Between two neighbouring 6 mm roof panels of a firewood rack, this piece grips both edges, each by at least 8 mm after the panel has shifted 1.5 mm away, and acts as the rafter. Measured from the roof's top surface and the strip's middle, it rests on two beams 21.15 mm down and 599 mm apart; at each end an edge profile has its back's inner face at 363.5 mm, a top flange 1.5 mm thick that reaches in to 353 mm, and a notch 22.6 mm wide in its lower flange. Snow loads it with 0.31 N/mm, a gust lifts each end with 75 N that the edge profile must hold, and 40,000 a year are needed for outdoor use.

Two grooves back to back make an H, and a keel below it reaches down to the beams. Extruded in 6063-T6 with 1.5 mm walls, the section is 21.15 mm high, so it lies on both beams without packers. Snow gives 0.31 x 599² / 8 = 13.9 N m, about 40 MPa, with 1.6 mm of sag.

At 22 mm wide, each groove is 10.25 mm deep and keeps 8.75 mm of a shifted panel. The strip also enters the 22.6 mm notches with 0.3 mm each side.

The length is 725 mm, 1 mm short of the edge profile's back at each end. Over the last 10 mm the top 2 mm is milled off, which leaves a tongue that slips 9.5 mm under the top flange and holds the strip down in a gust. Corners chamfered by 2 mm help it find the notch. Powder coating finishes it.

CAD program (OpenSCAD, mm):

```openscad
// Joining strip. Along x, top on z = 0. Its keel lies on the top beams, and its tongues reach under the long profiles' top flanges.

$fn = 96;
eps = 0.01;

TUBE = 25;
TUBE_R = 2.5;
DEPTH = 585;
RISE = 130;
BEAM_DROP = 36;  // post top to the underside of its beam
ROOF_D = 730;  // along the slope
PROFILE_W = 12;
STRIP_W = 22;
WEB = 1.5;
GROOVE = 6.5;
TIP_R = 0.5;
KEEL_W = 8;
TONGUE_L = 10;
TONGUE_DROP = 2;
TONGUE_LEAD = 2;
MITRE_GAP = 1;
SCREW_DROP = 18.5;
POST_SCREW_DROP = 6;
HALF = TUBE / 2;
SLOPE = atan2(RISE, DEPTH);
STRIP_L = ROOF_D - 2 * PROFILE_W - MITRE_GAP + 2 * TONGUE_L;
STRIP_H = SCREW_DROP + (BEAM_DROP - TUBE - POST_SCREW_DROP + TUBE_R) * cos(SLOPE)
          - (HALF - TUBE_R) * sin(SLOPE) - TUBE_R;  // down to the rounded edge of the top beams
GROOVE_H = GROOVE + 2 * WEB;
SIDES = [-1, 1];
H_HALF = [
    [STRIP_W / 2, 0], [STRIP_W / 2, -WEB],
    [WEB / 2, -WEB], [WEB / 2, WEB - GROOVE_H],
    [STRIP_W / 2, WEB - GROOVE_H], [STRIP_W / 2, -GROOVE_H],
    [WEB / 2, -GROOVE_H], [WEB / 2, WEB - STRIP_H],
    [KEEL_W / 2, WEB - STRIP_H], [KEEL_W / 2, -STRIP_H]
];
H_SECTION = concat(H_HALF, [for (i = [len(H_HALF) - 1 : -1 : 0]) [-H_HALF[i][0], H_HALF[i][1]]]);

module extrusion(outline, length) {
    rotate([90, 0, 90])
        linear_extrude(length, center = true)
            offset(r = -TIP_R) offset(r = 2 * TIP_R) offset(delta = -TIP_R)
                polygon(outline);
}

module tongue_cuts() {
    for (side = SIDES)
        translate([side * STRIP_L / 2, 0, 0])
            cube([2 * TONGUE_L, STRIP_W + 2 * eps, 2 * TONGUE_DROP], center = true);
}

module plan() {
    translate([0, 0, -STRIP_H - eps])
        linear_extrude(STRIP_H + 2 * eps)
            hull() {
                square([STRIP_L + 2 * eps, STRIP_W - 2 * TONGUE_LEAD - 2 * eps], center = true);
                square([STRIP_L - 2 * TONGUE_LEAD - 2 * eps, STRIP_W + 2 * eps], center = true);
            }
}

module strip() {
    intersection() {
        difference() {
            extrusion(H_SECTION, STRIP_L);
            tongue_cuts();
        }
        plan();
    }
}

strip();
```
